- It closes the lower end of a press brake's cylinder, and guides and seals the rod.
- Datum: the cylinder's axis at the barrel's mouth; depths count upward into the barrel.
- Barrel: bore 175 mm, 101 deep; four M16 threads at ±82 across and ±78 front to back.
- Rod: 145 mm, chromed, stroke 120.
- Bought seals: wiper 145 x 153 x 7, rod seal 145 x 160 x 12, two guide bands 25 wide and 2.5 thick, O-ring 169 x 3.5 with a 1.4 mm back-up ring.
- Room: the guide rail ends 35 below the mouth, and the upright's edge lies 105 behind the axis.
- Pressure: 290 bar at worst, when a safety valve has shut oil in under the piston. On the ring between 145 and 175 mm that is 219 kN, downward.
- A fitter must be able to draw it out with hand tools.
- 600 a year, two per machine.

A long spigot guides the rod, and a broad flange holds 219 kN. Cut from a solid block, about 9 kg would be left of 39. So it is sand-cast round a core, in ductile iron, which is strong enough for the pressure.

- **Flange:** 210 x 200 x 30 mm. It stays 5 clear of the rail below and of the upright behind. Four sunk M16 screws take 219 / 4 = 55 kN each.
- **Spigot:** 100 long. Two guide bands sit in it, 50 apart between centres, on the oil side of the rod seal, so they run wet.
- **O-ring:** its groove lies between the two bands, where 12 mm of wall remain under it. The back-up ring goes on the side away from the oil.
- **Removal:** two M8 threads in the flange jack it out of the barrel. On the machine the rail stops it after 5 mm, and its spigot is 100 long, so this is bench work: first the ram is set down on blocks, the oil's pressure let off and the cylinder taken off the machine.

Spigot, bore and all grooves are turned in one chucking, so that rod and barrel share an axis. The flange's edge stays as cast.

The part in FreeCAD (millimetres):

```python
"""Gland."""

import math

import FreeCAD as App
import Part
from FreeCAD import Vector

SIDES = (-1, 1)
ROD = 145
GLAND_D, GLAND_L, GLAND_T = 175, 100, 30
GLAND_GROOVE_D = 169.4
GLAND_GROOVE_Z = 49
GLAND_GROOVE_W = 6.2
GLAND_HOLES, GLAND_JACKS = [(x, y) for x in (-82, 82) for y in (-78, 78)], [(s * 94, s * 45) for s in SIDES]
CLEAR, COUNTERBORE = {16: 17.5}, {16: 26}


def bore(d, start, end, places):
    low = min(start, end)
    return [Part.makeCylinder(d / 2, abs(end - start), Vector(x, y, low)) for x, y in places]


def counterbored(d, face, back, places):
    """Holes from face to back that sink a cap screw's head 1 under the face."""
    return (bore(CLEAR[d], face, back, places)
            + bore(COUNTERBORE[d], face, face + math.copysign(d + 1, back - face), places))


def groove(inner, outer, start, end):
    ring = Part.makeCylinder(outer / 2, end - start, Vector(0, 0, start))
    return ring.cut(Part.makeCylinder(inner / 2, end - start, Vector(0, 0, start)))


plate = Part.makeBox(210, 200, GLAND_T, Vector(-105, -100, -GLAND_T))
plate = plate.makeFillet(22, [e for e in plate.Edges if e.BoundBox.ZLength > GLAND_T / 2])

body_r = GLAND_D / 2 - 0.04
gland = plate.multiFuse([
    Part.makeCylinder(body_r, GLAND_L - 3),
    Part.makeCone(body_r, GLAND_D / 2 - 1, 3, Vector(0, 0, GLAND_L - 3)),
]).removeSplitter()

r = ROD / 2 + 0.25
cuts = [
    Part.makeCylinder(r, GLAND_T + GLAND_L, Vector(0, 0, -GLAND_T)),
    Part.makeCone(r + 1, r, 1, Vector(0, 0, -GLAND_T)),
    Part.makeCone(r, r + 1, 3, Vector(0, 0, GLAND_L - 3)),
]
cuts.append(groove(ROD, ROD + 8, -26, -19))  # wiper
cuts.append(groove(ROD, ROD + 15, -12, 0))  # rod seal
for z in (15, 65):
    cuts.append(groove(ROD, ROD + 5, z, z + 25))  # guide bands
cuts.append(groove(GLAND_GROOVE_D, GLAND_D, GLAND_GROOVE_Z, GLAND_GROOVE_Z + GLAND_GROOVE_W))  # O-ring, with its back-up ring on the side away from the oil
cuts += counterbored(16, -GLAND_T, 0, GLAND_HOLES)
cuts += bore(8, -GLAND_T, 0, GLAND_JACKS)  # M8, to jack it out of the barrel

for tool in cuts:
    gland = gland.cut(tool)

result = gland.removeSplitter()
Part.show(result)
```
